Each limb of a toy robot turns in clicks, and this wheel makes them, 400,000 a year. It is pressed on a 6.2 mm square, 2.8 long, and a spring leaf beside it presses a nose of 0.7 mm radius toward the axis, its tip 7.05 mm from it when free, with up to 10 N; a quarter turn must end on a click, and in one of the clicks a corner of the square points at the nose. At the shoulders the wheel also keeps the arm from leaving a 9.3 mm hole, held by a 2.6 mm screw with a 4.9 mm head that may carry 310 N, and at the hips two wheels sit back to back with 4.9 mm of length for each.

The nose slides over the teeth for the toy's whole life without grease, so the wheel is acetal, injection moulded.

Twenty teeth give 18° a click and put a quarter turn at exactly five. They are drawn sharp from 7.3 to 8.2 mm radius, and run from 7.36 to 8.09 mm with tips and roots rounded by 0.35 mm, so the nose rides over either way and a forced limb slips instead of breaking.

At 4.2 mm thick, two wheels fit back to back with 1.4 mm between them. The square socket takes 2.8 mm of that and leaves a 1.4 mm floor under the screw's head. Under 310 N the floor sees 310/(π × 4.9 × 1.4) = 14 MPa in shear. The teeth reach more than 3 mm past the edge of the 9.3 mm hole, so the wheel serves as the arm's flange.

Small ribs in the socket crush as it is pressed on and take up the moulding tolerance. A 45° lead-in starts it straight.

The part in build123d (millimetres):

```python
"""Click wheel."""

import math
from functools import cache
from build123d import *

CUT = Mode.SUBTRACT
GRIP = 0.02
CRUSH = 0.2
CLEAR_D = 2.9
SQUARE = 6.2
SQUARE_L = 2.8
WHEEL_T, WHEEL_TEETH = 4.2, (20, 8.2, 7.3)


def crush_ribs(outline):
    """A socket's outline with a V-shaped rib on each side, which the part that is pressed in crushes."""
    with BuildSketch() as sketch:
        add(outline)
        with Locations(*[Location(e @ 0.5, math.degrees(math.atan2((e % 0).Y, (e % 0).X))) for e in outline.edges()]):
            Polygon((-0.3, 0), (0, -CRUSH), (0.3, 0), (0, CRUSH), align=None, mode=CUT)
    return sketch.sketch


def teeth(count, tip, root):
    """A click wheel's outline, with a notch on the x axis."""
    with BuildSketch() as star:
        Polygon(*[Vector((root, tip)[k % 2], 0).rotate(Axis.Z, k * 180 / count) for k in range(2 * count)], align=None)
        fillet(star.vertices(), 0.35)
    return star.sketch


@cache
def make_click_wheel():
    with BuildPart() as part:
        with BuildSketch():
            add(teeth(*WHEEL_TEETH))
            Circle(CLEAR_D / 2, mode=CUT)
        extrude(amount=WHEEL_T)
        with BuildSketch():
            add(crush_ribs(Rectangle(SQUARE - 2 * GRIP, SQUARE - 2 * GRIP, rotation=45, mode=Mode.PRIVATE)))
        extrude(amount=SQUARE_L, mode=CUT)
        with BuildSketch():
            Rectangle(SQUARE + 0.6, SQUARE + 0.6, rotation=45)
        extrude(amount=0.7, taper=45, mode=CUT)
    return part.part


result = make_click_wheel()
```
